We need a cover that keeps the water and dirt thrown off a serving robot's drive wheel away from the electronics beside it. Datum: the wheel's mid-plane and axle line, z up from the 6 mm chassis plate on which the cover stands.

The tyre is 170 mm in diameter, the hub 50 mm wide, the axle at z = 11. The wheel moves 7 mm up and down and up to 1.8 mm fore and aft. On the inboard side a 70 mm round brake housing runs out from the hub, from 29 to 51 mm off the mid-plane, and moves with it.

The plate is open for 92 mm ahead of and behind the axle. It has M4 threads on the mid-plane, 102 mm ahead and behind. Overhead, a deck lies at z = 98, with an opening 104 mm long over the axle, from 31 mm inboard of the mid-plane out through the deck's edge; there the ceiling is at z = 112. Mop water, indoor temperatures. 2,000 a year, for left and right alike.

The cover is a closed hood around a moving wheel, so I mould it in black ABS, 2 mm thick with 1° draft, drawn upward.

Without its ears it is 62 mm wide, 188 mm long and 108 mm high. The raised tyre reaches z = 103 and the inner roof is at 106, which leaves 3 mm. The ends curve at R88, close to the tyre, so the hood also passes under the deck on both sides of its opening.

The brake needs a way through the inboard wall. A slot open at the bottom, about 78 mm wide and 56 mm high with a round top, lets the hood drop over it from above. At full rise the housing reaches z = 53.

Two ears, 2.5 mm thick, carry the screws at ±102 mm. Their holes are 5.7 mm, for pressed-in steel sleeves, so the M4 screws tighten on steel and creep of the plastic can't loosen them. The hood is symmetrical fore and aft, so turned half round it fits the other side.

The part in build123d (millimetres):

```python
"""Wheel arch. It keeps what the tyre throws off the electronics. The brake passes the slot in its -x wall."""

import math
from build123d import *

CUT = Mode.SUBTRACT
SLEEVE_HOLE = 5.7
WHEEL_D = 170
WHEEL_BAY_L = WHEEL_D + 14
ARCH_W, ARCH_H, ARCH_R, ARCH_T, ARCH_EAR = 62, 108, 88, 2, 2.5
ARCH_HOLES, ARCH_SLOT = [(0, -102), (0, 102)], (76, 56)


def rods(d, z0, z1, places=((0, 0),), mode=Mode.ADD, plane=Plane.XY, taper=0):
    """Round pins, bosses or holes from z0 to z1 over a plane."""
    with BuildSketch(plane.offset(z0)) as circles:
        with Locations(*places):
            Circle(d / 2)
    extrude(circles.sketch, abs(z1 - z0), dir=plane.z_dir * math.copysign(1, z1 - z0), taper=taper, mode=mode)


def pads(w, h, z0, z1, places=((0, 0),), r=0, mode=Mode.ADD, plane=Plane.XY, taper=0):
    """Rectangular pads or pockets from z0 to z1 over a plane, with corners r."""
    with BuildSketch(plane.offset(z0)) as shapes:
        with Locations(*places):
            if 2 * r == min(w, h):
                SlotOverall(max(w, h), min(w, h), rotation=0 if w > h else 90)
            elif r:
                RectangleRounded(w, h, r)
            else:
                Rectangle(w, h)
    extrude(shapes.sketch, abs(z1 - z0), dir=plane.z_dir * math.copysign(1, z1 - z0), taper=taper, mode=mode)


def polygon(points, plane=Plane.XY, r=0):
    with BuildSketch(plane) as shape:
        with BuildLine():
            Polyline(*points, close=True)
        make_face()
        if r:
            fillet(shape.vertices(), r)
    return shape.sketch


def symmetric(points):
    return [*points, *((-x, y) for x, y in reversed(points))]


def arch_form(depth=0):
    """The hood over a drive wheel, standing on z = 0; or its inside at a depth."""
    with BuildPart() as form:
        pads(ARCH_W - 2 * depth, WHEEL_BAY_L + 2 * (ARCH_T - depth), 0, ARCH_H - depth, taper=1)
        fillet(form.edges().filter_by(Axis.X).group_by(Axis.Z)[-1], ARCH_R - depth)
        fillet([edge for edge in form.edges() if edge.center().Z > 1 and abs(edge.center().X) > 1], 4 - depth)
    return form.part


width, height = ARCH_SLOT
with BuildPart() as arch:
    add(arch_form())
    pads(20, 2 * ARCH_HOLES[1][1] + 16, 0, ARCH_EAR, r=4, taper=1)
    fillet(arch.edges().filter_by(Axis.X).filter_by_position(Axis.Z, ARCH_EAR - 0.01, ARCH_EAR + 0.01).sort_by(Axis.Y)[1:3], 1)
    add(arch_form(ARCH_T), mode=CUT)
    extrude(polygon(symmetric([(width / 2 + 2, -height), (width / 2, height)]), Plane.YZ, r=width / 2 - 2), ARCH_W, dir=(-1, 0, 0), mode=CUT)
    rods(SLEEVE_HOLE, 0, ARCH_EAR, ARCH_HOLES, CUT)

result = arch.part
```
